- Carries current from one end of an AAA cell to a lead in a toy's battery bay; used at a plus and at a minus end.
- The bay is 47.6 mm long inside. Cells measure 43.3 to 44.5 mm, and an equal spring presses on the other end. The cell slides in sideways, and out again, across the contact.
- Datum: the cell's axis; x points to the bay's open side. The contact slides in along -x, behind lips that leave 0.35 mm at the end wall.
- The bay's floor lies at x = -5.5 to -6.7, with a slot 2.2 mm wide, centred 0.4 mm off the cell's axis, away from the next cell. The contact must lock there by itself. From 1.8 to 6.8 mm off the end wall the slot opens into a window, which passes the lead and its plug.
- A lead of 1 mm diameter is fixed to it behind the floor before assembly.
- Room across: 10.4 mm, between the bay's side wall and a rib toward the next cell. At the plus end, the corner between floor and side wall is rounded, 5.57 mm about the cell's axis.
- Toward the open side, another contact begins at x = 7.9. The two must not touch.
- Up to 0.75 A; 1 N or more at the shortest cell.
- 200,000 a year.

One piece has to be plate, spring, lock and lead tag. I stamp it from 0.2 mm spring steel strip, which fits behind the lips, and nickel plate it for a clean contact.

The plate is 10.2 mm wide. A tongue of 3.2 mm is cut free in it and bent up by 21 degrees, then down by 56, so the cell rides over a rounded crest both ways. The crest stands 2.3 mm above the plate.

A 44.5 mm cell leaves 1.35 mm there, and a 43.3 mm cell 1.95 mm. The tongue gives by 1.0 or 0.4 mm. At about 4 N/mm that is some 4 or 1.6 N. The stress at its root reaches about 1,300 MPa, which only hardened spring steel stands.

Below, a 2 mm tag passes the floor's slot. Its barbs, 2.8 mm across, are forced through and catch behind the floor. The tag runs 3 mm beyond the floor, for the lead. The plate's lower corners are cut back toward the tag, because the bay's corner is rounded at the plus end and square ones would hit it. As drawn they just clear it.

The model, in build123d:

```python
"""Terminal. z = 0 at the bay's end wall; y = 0 at the middle of the floor's slot, 0.4 mm off the cell's axis."""

import math
from build123d import *

PLAY = 0.1  # a side, in running fits
CELL_PITCH = 10.8
TRAY_FLOOR = -10.9
TRAY_WALL = 1.2
STRIP_T, CONTACT_R, CONTACT_BACK, CONTACT_OFF, CONTACT_CORNER, TAG_L = 0.2, 5.1, 8.8, 0.4, 0.15, 3
FRONT_ROOT, REAR_ROOT, CROSS_FRONT = 5.2, 7.2, -2.9  # from the axes of the cells
TONGUE_W, TONGUE_BEND, TONGUE_SLOT, BEND_K = 3.2, 0.8, 0.5, 0.43
TONGUE = [(21, 6.2), (-56, 1.2)]  # each bend and the leg after it; 1 to 4 N on cells of 43.3 to 44.5 mm
LANCE, LANCE_ROOT = [(7, 6.4)], -1  # for the "cross" kind only; a terminal locks by its barbs
CUT = Mode.SUBTRACT


def polar(radius, angle, centre=(0, 0)):
    return centre[0] + radius * math.cos(math.radians(angle)), centre[1] + radius * math.sin(math.radians(angle))


ROW, REACH = CELL_PITCH / 2, CELL_PITCH / 2 + CONTACT_OFF  # of cells and contacts, from the bay's middle


def level(z):
    """Sketch plane for (x, y)."""
    return Plane.XY.offset(z)


def front(y):
    """Sketch plane for (x, z); lengths count forward, along -y."""
    return Plane.XZ.offset(-y)


def polygon(points, corner=0):
    area = sum(a[0] * b[1] - a[1] * b[0] for a, b in zip(points, points[1:] + points[:1]))
    with BuildSketch() as sketch:
        Polygon(*(points if area > 0 else points[::-1]), align=None)
        if corner:
            fillet(sketch.vertices(), corner)
    return sketch.sketch


def oblong(u0, u1, v0, v1, corner=0):
    return polygon([(u0, v0), (u1, v0), (u1, v1), (u0, v1)], corner)


def mirrored(points):
    """Points on one side of the first axis, followed by their images on the other."""
    return points + [(u, -v) for u, v in points[::-1] if v]


def pad(plane, sketch, length, draft=0, mode=Mode.ADD):
    """Extrudes a sketch from a plane, either way; draft narrows it as it goes."""
    extrude(plane * sketch, amount=abs(length), dir=plane.z_dir * math.copysign(1, length), taper=draft, mode=mode)


def both_ways(plane, sketch, length, draft=0, mode=Mode.ADD):
    """Extrudes a sketch to both sides of a parting plane."""
    extrude(plane * sketch, amount=length, both=True, taper=draft, mode=mode)


def contact_blank(kind):
    """The corners of a contact's flat outline, and the roots of its tongues; x points to the bay's open side."""
    nose = [(-0.8, CONTACT_R), (-4, 3.3), (-CONTACT_R, 1.6)]
    tail = lambda x, half: [(x, half - 2.6), (x - 2.6, half)]
    floor = TRAY_FLOOR - TRAY_WALL + ROW - PLAY  # a barbed tag passes the tray's floor; a terminal's is longer, for its lead
    tag = lambda length: [(-CONTACT_R, 1), (floor, 1), (floor, 1.45), (floor - 1.3, 1), (floor - length, 1)]
    if kind == "cross":
        return mirrored([*tail(CONTACT_BACK, REACH + CONTACT_R), (CROSS_FRONT, REACH + CONTACT_R)]), [(REAR_ROOT, -REACH), (REAR_ROOT, REACH)]
    if kind == "long":
        return mirrored([*tail(CONTACT_BACK + CELL_PITCH, CONTACT_R), *nose, *tag(1.9)]), [(FRONT_ROOT, 0), (CELL_PITCH + REAR_ROOT, 0)]
    return mirrored([(FRONT_ROOT + 1.7, CONTACT_R), *nose, *tag(TAG_L)]), [(FRONT_ROOT, 0)]


def allowance(angle):
    return math.radians(abs(angle)) * (TONGUE_BEND + BEND_K * STRIP_T)


def flat_length(bends):
    return sum(allowance(angle) + leg for angle, leg in bends)


def tongue_slot(x, y, bends=TONGUE, way=-1):
    """The corners of the U that frees a tongue, which points that way along x."""
    root, tip, half = x - way * 0.3, x + way * flat_length(bends), TONGUE_W / 2
    return [(u, y + v) for u, v in mirrored([(tip + way * TONGUE_SLOT, half + TONGUE_SLOT), (root, half + TONGUE_SLOT), (root, half), (tip, half)])]


def tongue_section(x, bends=TONGUE):
    """A cell's tongue rises to a crest and falls again, so that the cell slides over it both ways."""
    with BuildSketch() as section:
        with BuildLine():
            ends = []
            for z in (0, STRIP_T):
                point, heading = (x, z), 180
                for angle, leg in bends:
                    radius = TONGUE_BEND + (STRIP_T - z if angle > 0 else z)
                    to_centre = heading - math.copysign(90, angle)
                    centre = polar(radius, to_centre, point)
                    middle, end = (polar(radius, to_centre + 180 - share * angle, centre) for share in (0.5, 1))
                    ThreePointArc(point, middle, end)
                    heading -= angle
                    point = polar(leg, heading, end)
                    Line(end, point)
                ends.append(point)
            Line((x, 0), (x, STRIP_T))
            Line(*ends)
        make_face()
    return section.sketch


kind = "terminal"

corners, tongues = contact_blank(kind)
half = (TONGUE_W + TONGUE_SLOT) / 2
with BuildPart() as plate:
    pad(level(0), polygon(corners, CONTACT_CORNER), STRIP_T)
    for x, y in tongues:
        pad(level(0), polygon(tongue_slot(x, y), CONTACT_CORNER), STRIP_T, mode=CUT)
        pad(level(0), oblong(x - flat_length(TONGUE) - 0.2, x, y - half, y + half), STRIP_T, mode=CUT)
        both_ways(front(y), tongue_section(x), TONGUE_W / 2)
    if kind == "cross":
        pad(level(0), polygon(tongue_slot(LANCE_ROOT, 0, LANCE, 1), CONTACT_CORNER), STRIP_T, mode=CUT)
        pad(level(0), oblong(LANCE_ROOT, LANCE_ROOT + flat_length(LANCE) + 0.2, -half, half), STRIP_T, mode=CUT)
        both_ways(front(0), Pos(LANCE_ROOT, STRIP_T) * Rot(0, 0, 180) * tongue_section(0, LANCE), TONGUE_W / 2)

result = plate.part
```
